Swung through 62° by a 1.0 x 5.5 mm screwdriver with up to 7 N m, this lever closes a spring clamp, and on the way back it trips the clamp's latch. Positions are from its pivot, clamp closed: it turns on a 9.2 mm plastic journal between faces 17 mm apart, and must press spring legs down to 21.3 mm below the pivot against 500 N, passing between steel hooks 13 mm apart, then park clear of them. From 39° of opening it pushes outward an 8 mm wide horn whose top is 16.4 mm inward and 10.6 below; it stops closed on a wall top 0.5 above and 21.5 to 24.3 outward, and open on an edge 16.4 above and 1.5 inward, while a fixed rib, 16.4 outward and 9.7 below, can hold it parked; 200,000 a year.

The 500 N acts only while the lever moves, so a moulding will do; glass-filled PA6 V0 gives it stiffness. The mould parts in the middle plane, with one slide for the screwdriver socket.

The hub keeps its full 16.5 mm width on the journal: 500 / (16.5 x 9.2) = 3.3 MPa. The nose has a 2.5 mm radius centred 18.8 mm from the pivot, which gives the 21.3 mm reach. It is 12 mm wide to pass between the hooks, and parks 21° beyond the lowest point, where the springs no longer load it.

An 8 mm wide finger points inward and meets the horn late in the opening swing. Under the head a 1.4 mm sprung tab carries a bead that overlaps the fixed rib by about 0.5 mm and clicks past it. Arm and drum are cored to a 3.4 mm web, so that the thick outline cools evenly. The socket's floor is 5.7 x 1.6 mm for the blade.

The model, in CadQuery:

```python
"""Lever. Its nose swings the springs down until the pawl catches them; at the end of the way back its finger trips the pawl."""

from math import acos, atan2, cos, degrees, radians, sin, tan
import cadquery as cq

DRAFT = 0.5
LEVER_AT = (21, 84.5)  # the pivot's place in the terminal block; all but the ticks is drawn from the pivot
TICKS, TICK_W = [(36.4, 98.5), (37.8, 98), (39.2, 97.5)], 0.6  # also placed in the block; they line up with the housing's own ticks when the lever is closed
HORN_W = 8
LEVER_W, HEAD_W, STOP_W, WEB, HUB_R, DRUM_R, BORE = 16.5, 12, 6, 3.4, 6.8, 11.8, 9.4
HEAD = [(14, 7), (13.4, 15), (24.3, 10.4), (24.3, 0.5), (15.5, 0.5)]  # its back stops on the roof's edge
HEAD_ROOT_R = 1  # at the foot of its back
STEPS = [([(15, -3), (26, -3), (26, 6.7), (15, 11.3)], HEAD_W), ([(20.5, -3), (26, -3), (26, 2.9), (20.5, 2.9)], STOP_W),
         ([(-12, -12), (8, -12), (8, -22), (-12, -22)], HEAD_W)]  # the last lets the nose pass between the hooks
ARM_BACK, ARM_THROAT = (4.5, -13.5), (-3.8, -11.3)
ARM_CORE = [(13.5, 5), (13.3, 0.9), (3.3, -12), (-5, -16.6), (-5.6, -16), (-2, -12)]
SOCKET_Y, SOCKET_MOUTH, SOCKET_FLOOR, SOCKET_Z = 18.2, (6.2, 5.6), (5.7, 1.6), 3  # takes a 1.0 x 5.5 blade
NOSE_R, NOSE_REACH, NOSE_PARK = 2.5, 18.8, 21
FINGER = [(6, 168), (20.6, 95), (20.6, 102), (10.5, 154)]  # radius, angle; trips the pawl once the nose has swung clear
DETENT_R, DETENT_T, DETENT_BEAD, DETENT_AT = 18.2, 1.4, 1.45, -55.9  # a sprung tab with a bead parks the lever


def side(x):
    return cq.Location(cq.Plane(origin=(x, 0, 0), xDir=(0, 1, 0), normal=(1, 0, 0)))


def polar(radius, angle):
    return -radius * sin(radians(angle)), -radius * cos(radians(angle))


def lines(*points):
    return [cq.Edge.makeLine(cq.Vector(a), cq.Vector(b)) for a, b in zip(points, points[1:])]


def arc(start, middle, end):
    return [cq.Edge.makeThreePointArc(cq.Vector(start), cq.Vector(middle), cq.Vector(end))]


def inset(edges, distance):
    """Closed profile moved inward, with sharp corners."""
    points = [edge.positionAt(t) for edge in edges for t in (0, 0.5)]
    area = sum(a.cross(b).z for a, b in zip(points, points[1:] + points[:1]))
    up = cq.Vector(0, 0, 1 if area > 0 else -1)
    corners = []
    for before, after in zip(edges[-1:] + edges[:-1], edges):
        n0, n1 = up.cross(before.tangentAt(1)), up.cross(after.tangentAt(0))
        corners.append(after.positionAt(0) + (n0 + n1) * (distance / (1 + n0.dot(n1))))
    moved = []
    for edge, start, end in zip(edges, corners, corners[1:] + corners[:1]):
        if edge.geomType() == "LINE":
            moved += lines(start, end)
        else:
            moved += arc(start, edge.positionAt(0.5) + up.cross(edge.tangentAt(0.5)) * distance, end)
    return moved


def drafted(edges, x, depth):
    """Profile drawn flat in (y, z), set up at x and extruded along x, narrowing by the draft."""
    start = cq.Wire.assembleEdges(edges)
    end = cq.Wire.assembleEdges(inset(edges, abs(depth) * tan(radians(DRAFT))))
    return cq.Solid.makeLoft([start, end.moved(cq.Location((0, 0, depth)))], True).moved(side(x))


def drafted_round(radius, x, depth, centre=(0, 0)):
    end_radius = radius - abs(depth) * tan(radians(DRAFT))
    return cq.Solid.makeCone(radius, end_radius, abs(depth), cq.Vector(x, *centre), cq.Vector(depth, 0, 0))


def tool_socket():
    floor = cq.Sketch().rect(*SOCKET_FLOOR).vertices().fillet(0.5)
    mouth = cq.Sketch().rect(*SOCKET_MOUTH).vertices().fillet(0.5)
    return (
        cq.Workplane("XY", origin=(0, SOCKET_Y, SOCKET_Z))
        .placeSketch(floor, mouth.moved(cq.Location((0, 0, HEAD[1][1] - SOCKET_Z))))
        .loft()
    )


nose_y, nose_z = polar(NOSE_REACH, NOSE_PARK)
nose = [(nose_y + y, nose_z + z) for y, z in (polar(NOSE_R, a) for a in (-25, 50, 130))]

# Round at the foot of the head's back
root = cq.Vector(*HEAD[0])
to_drum = (cq.Vector(*polar(DRUM_R, 200)) - root).normalized()
to_head = (cq.Vector(*HEAD[1]) - root).normalized()
half_angle = to_drum.getAngle(to_head) / 2
root_start = root + to_drum * (HEAD_ROOT_R / tan(half_angle))
root_mid = root + (to_drum + to_head).normalized() * (HEAD_ROOT_R / sin(half_angle) - HEAD_ROOT_R)
root_end = root + to_head * (HEAD_ROOT_R / tan(half_angle))

outline = [
    *arc(*[polar(DRUM_R, a) for a in (150, 180, 200)]),
    *lines(polar(DRUM_R, 200), root_start),
    *arc(root_start, root_mid, root_end),
    *lines(root_end, *HEAD[1:], ARM_BACK, nose[0]),
    *arc(*nose),
    *lines(nose[2], ARM_THROAT, polar(HUB_R - 1, 40), polar(HUB_R - 1, 150), polar(DRUM_R, 150)),
]
lever = cq.Workplane(obj=drafted(outline, 0, LEVER_W / 2))
lever = lever.union(drafted_round(HUB_R, 0, LEVER_W / 2))
finger = [polar(*point) for point in FINGER]
lever = lever.union(drafted(lines(*finger, finger[0]), 0, HORN_W / 2), clean=False)
for y, z in TICKS:
    tick_at = (y - LEVER_AT[0], z - LEVER_AT[1] + 0.1)
    lever = lever.cut(drafted_round(TICK_W / 2, LEVER_W / 2, -LEVER_W / 2, tick_at), clean=False)

# Steps under the head's lip, beside its stop and beside the nose
for step, width in STEPS:
    lever = lever.cut(drafted(lines(*step, step[0]), LEVER_W / 2, -(LEVER_W - width) / 2), clean=False)

# Detent tab under the head
bead_reach = DETENT_R - DETENT_T + DETENT_BEAD - 0.1
bead_y, bead_z = polar(bead_reach, DETENT_AT)
bead_tip_y, bead_tip_z = polar(DETENT_BEAD, DETENT_AT + 90)


def bead_meets(radius):
    spread = acos((radius**2 + bead_reach**2 - DETENT_BEAD**2) / (2 * radius * bead_reach))
    return polar(radius, DETENT_AT - degrees(spread))


tab_in, tab_out = DETENT_R - DETENT_T, DETENT_R
tab_mid = (DETENT_AT - 95) / 2
detent = [
    *arc(bead_meets(tab_in), polar(tab_in, tab_mid), polar(tab_in, -95)),
    *lines(polar(tab_in, -95), polar(tab_out, -95)),
    *arc(polar(tab_out, -95), polar(tab_out, tab_mid), bead_meets(tab_out)),
    *arc(bead_meets(tab_out), (bead_y + bead_tip_y, bead_z + bead_tip_z), bead_meets(tab_in)),
]
lever = lever.union(drafted(detent, 0, HEAD_W / 2 - 0.2), clean=False)

# Drum and arm are cored to a web
core_start = polar(HUB_R - 0.2, 162)
core_end = polar(HUB_R - 0.2, degrees(atan2(-ARM_CORE[-1][0], -ARM_CORE[-1][1])))
core = [
    *lines(core_start, *[polar(DRUM_R - 1.9, a) for a in (162, 180, 200)], *ARM_CORE, core_end),
    *arc(core_end, polar(HUB_R - 0.2, 270), core_start),
]
lever = lever.cut(drafted(core, LEVER_W / 2, -(LEVER_W - WEB) / 2), clean=False)
lever = lever.cut(drafted_round(BORE / 2, LEVER_W / 2, -LEVER_W / 2), clean=False)

lever = lever.union(lever.mirror("YZ"), clean=False)
lever = lever.cut(tool_socket(), clean=False)

result = lever
```
